The shin cuff of a powered leg must slide up and down a post and lock there by hand, without rattling. Your piece goes round the post and is closed on the outer side by the cuff's bracket.

From the post's axis:
- Post: 24 mm front to back, 16 across, thickness held to 0.03, with 96 mm of free length
- Bracket: a flat face flush with the post's outer side, 40 mm high. It has two M5 screws 17.5 ahead, at 12 above and below the middle, and one M6 wing screw 18.5 behind.
- Room: 30 mm ahead, 27 behind, 20 toward the leg

The cuff pushes forward or back with up to 1,020 N, 102 mm inboard of the post. Patients of different build follow each other, so the setting changes daily. Sweat and disinfectant reach it. 200 a year.

A channel milled from 6061 wraps three sides of the post, and the bracket makes the fourth. The channel is 24.1 × 16.05 mm. That leaves 0.05 of play at each end and at the floor, enough to slide by hand if the sizes are held closely. Ordinary milling limits of ±0.1 could jam it. The floor's depth below the front flange's face is therefore held to 0.02 in all, which with the post's 0.03 leaves 0.025 to 0.075 there. The channel's width is held at 24.10 to 24.15 after anodising. The post's 24 mm has no such limit yet: before the parts are made, its designer must set it at 23.95 to 24.00, also after anodising. That will leave 0.1 to 0.2 in all from front to back, where ±0.1 on each could make the post 0.1 too wide for the channel.

To lock it, the rear flange is cut 1 mm lower than the front one. The two M5 screws hold the front flange hard against the bracket. The wing screw then draws the rear flange up across the gap and closes the floor on the post. The patient's setting needs no tool.

The cuff's push twists the piece with 1,020 N × 102 mm = 104 N·m. Between the post's edges, some 20 mm apart, that is 5.2 kN on the floor. At 9 mm thick and 40 high it bends to about 63 MPa, so 6061 is enough.

At 40 mm the height matches the bracket and leaves 56 mm of travel. The body reaches 23 ahead, 25 behind and 17 inward, inside the room given. All threads go right through. Anodising resists sweat.

CAD program (CadQuery, mm):

```python
"""Shin slider. A channel round the post, shut by the bracket: two screws fix its front flange, and the wing screw draws the rear one up over a gap."""

import cadquery as cq

SHIN_POST = (24, 16)
SHIN_SLIDER, SHIN_SLIDER_WEB, SHIN_CLAMP_GAP = (-23, 25), 9, 1
SHIN_PLAY = 0.05  # of the slider on its post, until the wing screw takes it up; the channel's width is held at 24.10 to 24.15 after anodising
SHIN_SCREW_Y = -17.5
SHIN_SCREW_Z = 12
SHIN_KNOB_Y = 18.5
SHIN_NECK_H = 40

(front, rear), x, y = SHIN_SLIDER, SHIN_POST[0] / 2 + SHIN_PLAY, SHIN_POST[1] / 2

body = (
    cq.Workplane("XZ", origin=(0, y, 0))
    .center((front + rear) / 2, 0)
    .rect(rear - front, SHIN_NECK_H)
    .extrude(2 * y + SHIN_SLIDER_WEB)
    .edges("|Y")
    .fillet(2)
)

room = (
    cq.Workplane("XY")
    .polyline([
        (-x, y),
        (-x, -y - SHIN_PLAY),
        (x, -y - SHIN_PLAY),
        (x, y - SHIN_CLAMP_GAP),
        (rear, y - SHIN_CLAMP_GAP),
        (rear, y),
    ])
    .close()
    .extrude(SHIN_NECK_H / 2, both=True)
)

result = (
    body.cut(room)
    .copyWorkplane(cq.Workplane("XZ", origin=(0, -y - SHIN_SLIDER_WEB, 0)))
    .pushPoints([(SHIN_KNOB_Y, 0)])
    .hole(6)
    .copyWorkplane(cq.Workplane("XZ", origin=(0, -y - SHIN_SLIDER_WEB, 0)))
    .pushPoints([(SHIN_SCREW_Y, s * SHIN_SCREW_Z) for s in (1, -1)])
    .hole(5)
)
```
